Design the contact that receives one blade of a plug-in surge arrester. Each base has two, which makes 80,000 a year.

The datum is the flat upright face of the brass bar that carries the contact; distances run forward from it, towards the plug.
- The blade is 7.5 mm wide and 1 mm thick. It comes straight at the face and stops 4.3 mm short of it. It can arrive 0.4 mm too high or too low.
- A wrong plug is stopped with its blade's tip 13.9 mm from the face, and must make no contact.
- The housing leaves at least 3.6 mm above and below the blade's middle, 5.5 mm to either side, and 12.2 mm forward.

The contact carries surges of 12.5 kA (10/350 µs), 39,000 A²s, but no steady load current. It must keep its grip from -40 to 80 °C, and the plug is changed by hand.

The contact has to be spring and conductor at once, so it is pressed from 0.8 mm phosphor bronze strip and tinned. The bends have a 1.6 mm inside radius, two thicknesses.

- **Shape:** a U with its back on the bar. Its jaws lean inwards and touch the blade 9.6 mm from the face, 5.3 mm behind the blade's tip.
- **Mouth:** the ends flare at 30° to a 2.3 mm opening, which gathers a 1 mm blade that is 0.4 mm off, as that needs 1.8 mm. They end 11.7 mm from the face, so a wrong plug's blade stays 2.2 mm away.
- **Fingers:** a 0.8 mm slit divides each jaw into two fingers 3.6 mm wide, so the blade is touched at four places even if it sits slightly askew.
- **Section:** four fingers give 11.5 mm². A surge warms them by 39,000 × 1.15e-7 / ((11.5e-6)² × 3.3e6) = 10 K.

The jaws are pressed with a 0.5 mm gap, so the blade spreads each by 0.25 mm; with a gap of 1 mm, the blade's own thickness, they would not grip it. I estimate a grip of 27 N each, still to be tested. The bar has at least 0.15 mm of play above and below in the housing, so the fork can follow a blade that is off; held still, it would lose the grip of one jaw from 0.25 mm. With a blade the full 0.4 mm off, 0.15 mm of play leaves just that 0.25 mm, so the grip must be tested there too.

The part in OpenSCAD (millimetres):

```openscad
// Socket fork, drawn as it is pressed; the blade, 1 thick, spreads its jaws.

$fn = 96;

FORK_GAP = 0.5;             // between the noses, without the blade
FORK_T = 0.8;
FORK_R = 1.6;
FORK_W = 8;
FORK_H = 7.6;
FORK_GRIP = 9.4;
FORK_FLARE = 30;
FORK_SLIT = [0.8, 7.5];     // width, length

function unit(v) = v / norm(v);
function normal(v) = [-v.y, v.x];

// One side of a bent strip, at distance d to the left of its middle line; r is the middle line's bend radius.
function side(points, r, d) =
    let (last = len(points) - 1)
    [
        points[0] + d * normal(unit(points[1] - points[0])),
        for (i = [1 : last - 1])
            let (
                a = unit(points[i] - points[i - 1]),
                b = unit(points[i + 1] - points[i]),
                turn = atan2(cross(a, b), a * b),
                s = sign(turn),
                centre = points[i] + s * r * (normal(a) + normal(b)) / (1 + a * b),
                start = atan2(a.y, a.x) + 90,
                steps = ceil(abs(turn) / 360 * $fn)
            )
            for (k = [0 : steps])
                let (angle = start + turn * k / steps)
                centre + (d - s * r) * [cos(angle), sin(angle)],
        points[last] + d * normal(unit(points[last] - points[last - 1]))
    ];

// Section of a bent strip from the corners of its middle line.
module strip(points, t, r) {
    left = side(points, r + t / 2, t / 2);
    right = side(points, r + t / 2, -t / 2);
    polygon(concat(left, [for (i = [len(right) - 1 : -1 : 0]) right[i]]));
}

// The jaws lean in to the blade and flare out again; their round noses bear on it.
back = (FORK_H - FORK_T) / 2;

function jaw_lean(n) =
    atan((back - (n == 0 ? FORK_GAP / 2 : jaw_nose(n - 1))) / FORK_GRIP);

function jaw_nose(n) =
    let (r = FORK_R + FORK_T / 2, lean = jaw_lean(n))
    (FORK_GAP + FORK_T) / 2
        + r * (1 - cos((FORK_FLARE - lean) / 2) / cos((FORK_FLARE + lean) / 2));

nose = jaw_nose(3);
tip = FORK_T / 2 + FORK_GRIP + 2 * cos(FORK_FLARE);
jaw = [
    [FORK_T / 2, back],
    [FORK_T / 2 + FORK_GRIP, nose],
    [tip, nose + 2 * sin(FORK_FLARE)]
];
fork_line = concat([for (i = [2 : -1 : 0]) [jaw[i].x, -jaw[i].y]], jaw);

module fork() {
    difference() {
        rotate([90, 0, 0])
            linear_extrude(height = FORK_W, center = true)
                strip(fork_line, FORK_T, FORK_R);

        // a slit makes two fingers of each jaw
        translate([tip - FORK_SLIT[1], -FORK_SLIT[0] / 2, -FORK_H])
            cube([FORK_SLIT[1] + 1, FORK_SLIT[0], 2 * FORK_H]);
    }
}

fork();
```
